An LED in a microscope's base shines up through a collector lens. This part holds the lens, and comes off by hand so that the condenser above can be taken out downward. Heights are from the base's top face, radii from the optical axis.

- Screw on to the base's spigot: M38 x 1 male thread, 1.5 to 4.5 mm high.
- Hold a plano-convex lens of 30 mm diameter with a 1.5 mm rim and a 5.5 mm bulge above it, flat side down, 20 mm up. Leave at least 26 mm clear for the light.
- Clear the filter holder, whose underside comes down to 27.7 mm.
- Clear the filter's screw head, which comes down to 25.6 mm with its inner edge at radius 18.6 mm. Centring the condenser can bring that edge in by 0.75 mm, to 17.85 mm.
- Stay within radius 32 mm, where the condenser's carrier passes.
- Loads: an 8 g lens and the twist of fingers.
- Indoors, 5 to 40 °C; 20,000 a year.

Three things set the shape: a thread below, a lens seat at 20 mm and moving parts close above. The loads are slight, so moulded ABS is enough, and the thread is formed on a core that unscrews. The core's upper part comes out through the thread's crests, which leave only 36.9 mm; at the thread's full 38 mm it would be trapped. So the inside steps in to 36.8 mm at a height of 5 mm, just above the thread, and narrows from there to 35.6 mm.

The lens lies on a ledge 1.5 mm thick with a 27 mm opening. Its seat is 30.1 mm wide, which leaves a little room for cement, and the bore opens upward so that the lens drops in from above.

The housing ends at 25 mm, 0.6 mm under the filter's screw head and 2.7 mm under the filter holder at their lowest; the lens reaches 27 mm and clears the holder by 0.7 mm. The last 4.2 mm of the outside is a cone, whose radius at the rim is 18.2 mm. A rim as high as the screw head would clear it only while the condenser stands near the middle: with the condenser centred fully to one side, the head's edge comes in to 17.85 mm and would strike the rim by 0.35 mm.

Four rings run round the outside, formed by two mould cheeks. Between them the wall is 1.6 to 2.2 mm. If the outside were wholly round, nothing would keep the housing from turning with the core as that unscrews, so a notch 3 mm wide runs across the rings in the middle of each cheek. Its floor is straight and lies 20.7 mm from the axis, just outside the wall between the rings; this makes it 1.7 mm deep in the lowest ring and 0.65 mm in the top one.

CAD program (CadQuery, mm):

```python
"""Lamp housing."""

import cadquery as cq

LAMP_SPIGOT = 38
SPIGOT_H = 4.5
RUN_OUT = 1.5
LAMP_H = 25  # ends below the filter's screw head
LAMP_SEAT = 20
CORE_D = 36.8  # the core above the thread passes the crests, which leave 36.9
NOTCH_W, NOTCH_R = 3, 20.7  # width, distance of the floor from the axis

ribs = []
for k in range(4):
    r, z = 22.4 - 0.35 * k, 5.7 * k
    ribs += [(r, z), (r, z + 3.5), (r - 1.8, z + 3.7), (r - 1.8, z + 5.5)]

# One notch in the middle of each mould cheek keeps the housing from turning with the core; its sides have draft
notch = (
    cq.Workplane("XY")
    .polyline([
        (-NOTCH_W / 2, NOTCH_R),
        (NOTCH_W / 2, NOTCH_R),
        (NOTCH_W / 2 + 0.1, 23),
        (-NOTCH_W / 2 - 0.1, 23),
    ])
    .close()
    .extrude(LAMP_SEAT + 1)
)

result = (
    cq.Workplane("XZ")
    .polyline([
        *ribs[:-1],
        (18.2, LAMP_H),
        (16.7, LAMP_H),
        (15.3, LAMP_SEAT + 2.5),
        (15.05, LAMP_SEAT),
        (13.5, LAMP_SEAT),
        (13.6, LAMP_SEAT - 1.5),
        (17.8, LAMP_SEAT - 1.5),
        (CORE_D / 2, SPIGOT_H + 0.5),
        (LAMP_SPIGOT / 2, SPIGOT_H + 0.5),
        (LAMP_SPIGOT / 2, RUN_OUT),
        (LAMP_SPIGOT / 2 + 0.3, 0),
    ])
    .close()
    .revolve(360, (0, 0, 0), (0, 1, 0))
    .cut(notch)
    .cut(notch.rotate((0, 0, 0), (0, 0, 1), 180))
)
```
